Each toy helicopter has two of these blades on its lower, anticlockwise rotor, so 1,000,000 are needed a year. A blade pivots 13.7 mm from the mast on a 2.9 mm post, between plates 2.0 mm apart that end 17.7 mm from the mast, and its tip may reach 95 mm from the mast. A curved stop beside the post, 2.55 to 3.45 mm from its centre and from 52° to 98° ahead of the outward line, must let the blade swing 30° ahead and 70° back. At 2,350 rpm it lifts about 0.1 N, in the downwash of another rotor whose torque it has to balance. It will hit hands and walls.

Polypropylene bends and recovers when a blade hits something, and it is light. The blade reaches 71 mm from its pivot, 85 mm from the mast, and is 0.7 mm thick.

The flat root is 1.8 mm thick with a 3.1 mm hole, so it turns freely between the plates. Its leading side is cut back to 2.35 mm radius from 22° to 168°. The ends of this notch meet the stop after 30° ahead and 70° back.

The blade is cambered, and its chord twists from about 24° near the root to 17° at the tip, since the tip moves faster. This includes 1° for the downwash, to bring the torque level with the other rotor's.

At 0.7 g it pulls with about 2.1 N. The thinnest section beside the hole is (0.8 + 1.75) × 1.8 = 4.6 mm², so the stress is 0.5 MPa. From 14 mm outward the edges are rounded by 0.25 mm to spare hands.

CAD program (build123d, mm):

```python
"""Lower blade. The origin is on the pivot's axis, 13.7 mm from the mast, at half the root's thickness; x runs outward, y toward the leading edge and z up."""

from math import cos, prod, radians, sin, sqrt, tan
from build123d import *

PLAY = 0.2  # across a moulded running fit
PIVOT_D = 2.9
STOP_ANGLES = (52, 98)
ROOT_R, ROOT_NOTCH_R, ROOT_T, ROOT_FLAT, BLADE_T = 3.3, 2.35, 1.8, 4.2, 0.7
SWING_AHEAD, SWING_BACK = 30, 70
BLADE_CORNERS = [(7, 6.9, 2.5), (69.4, 2.4, 3), (71, -9.4, 2.5), (10.8, -12.1, 3)]  # x, y, radius
BLADE_NECK = (3.6, -2.4)
BLADE_ROWS = [(ROOT_FLAT, 1.1, 19.5, 30), (14, 1.5, 18.6, 30), (40, 1.3, 13.6, 27), (73, -0.3, 7, 24)]
LOWER_TRIM = 1  # more pitch for the lower blades, which work in the downwash, so that the two torques cancel
BLADE_ROUND, BLADE_ROUND_X = 0.25, 14  # the edges are rounded from here out, to spare the hand that meets them
BLADE_BLEND = 4.6  # the flat root twists into the first row over this length


def polar(radius, angle):
    return radius * cos(radians(angle)), radius * sin(radians(angle))


def blade_line(x, y, hand):
    """The height of a blade's middle surface."""
    weights = [prod((x - other[0]) / (row[0] - other[0]) for other in BLADE_ROWS if other is not row) for row in BLADE_ROWS]
    height, pitch, camber = (sum(w * row[k] for w, row in zip(weights, BLADE_ROWS)) for k in (1, 2, 3))
    return blade_blend(x) * (height + y * tan(radians(pitch + LOWER_TRIM * (hand > 0))) - y * y / (2 * camber))


def blade_blend(x):
    t = min(max((x - ROOT_FLAT) / BLADE_BLEND, 0), 1)
    return t * (2 - t)


def blade_sheet(hand, top, bottom, y0=-14, y1=8, end=BLADE_ROWS[-1][0]):
    """Lofts from the root out to end, between two heights that are functions of x and y."""
    def cut(x):
        ys = [y0 + (y1 - y0) * k / 4 for k in range(5)]
        above, below = ([Vector(x, hand * y, level(x, y)) for y in ys] for level in (top, bottom))
        return Wire([*(Edge.make_spline(p, parameters=list(range(5))) for p in (above, below)), *(Edge.make_line(above[k], below[k]) for k in (0, -1))])

    stations = (ROOT_FLAT, ROOT_FLAT + BLADE_BLEND, end)
    return [Solid.make_loft([cut(a + (b - a) * k / 5) for k in range(6)]) for a, b in zip(stations, stations[1:])]


hand = 1

def half(x, y):
    slope = blade_line(x, y + 0.5, hand) - blade_line(x, y - 0.5, hand)
    return (ROOT_T + (BLADE_T - ROOT_T) * blade_blend(x)) / 2 * sqrt(1 + slope**2)

ahead, back = STOP_ANGLES[0] - SWING_AHEAD, STOP_ANGLES[1] + SWING_BACK
with BuildSketch() as plan:
    with BuildLine():
        Polyline(polar(ROOT_NOTCH_R, ahead), polar(ROOT_R + 0.3, ahead), *(c[:2] for c in BLADE_CORNERS), BLADE_NECK, polar(ROOT_R, -60))
        ThreePointArc(polar(ROOT_R, -60), (-ROOT_R, 0), polar(ROOT_R, back))
        Line(polar(ROOT_R, back), polar(ROOT_NOTCH_R, back))
        ThreePointArc(polar(ROOT_NOTCH_R, back), (0, ROOT_NOTCH_R), polar(ROOT_NOTCH_R, ahead))
    make_face()
    for x, y, radius in BLADE_CORNERS:
        fillet(plan.vertices().sort_by_distance((x, y, 0))[0], radius)
    Circle((PIVOT_D + PLAY) / 2, mode=Mode.SUBTRACT)
    if hand < 0:
        mirror(about=Plane.XZ, mode=Mode.REPLACE)
with BuildPart() as part:
    with Locations((ROOT_FLAT, 0, 0)):
        Box(10, 12, ROOT_T, align=(Align.MAX, Align.CENTER, Align.CENTER))
    add(blade_sheet(hand, lambda x, y: blade_line(x, y, hand) + half(x, y), lambda x, y: blade_line(x, y, hand) - half(x, y)))
    extrude(plan.sketch, 12, both=True, mode=Mode.INTERSECT)
    root = part.part.split(Plane.YZ.offset(BLADE_ROUND_X), Keep.BOTTOM)
    split(bisect_by=Plane.YZ.offset(BLADE_ROUND_X))
    fillet(part.faces().sort_by(SortBy.AREA)[-2:].edges().filter_by(lambda e: e.center().X > BLADE_ROUND_X + 1), BLADE_ROUND)
    add(root)

result = part.part
```
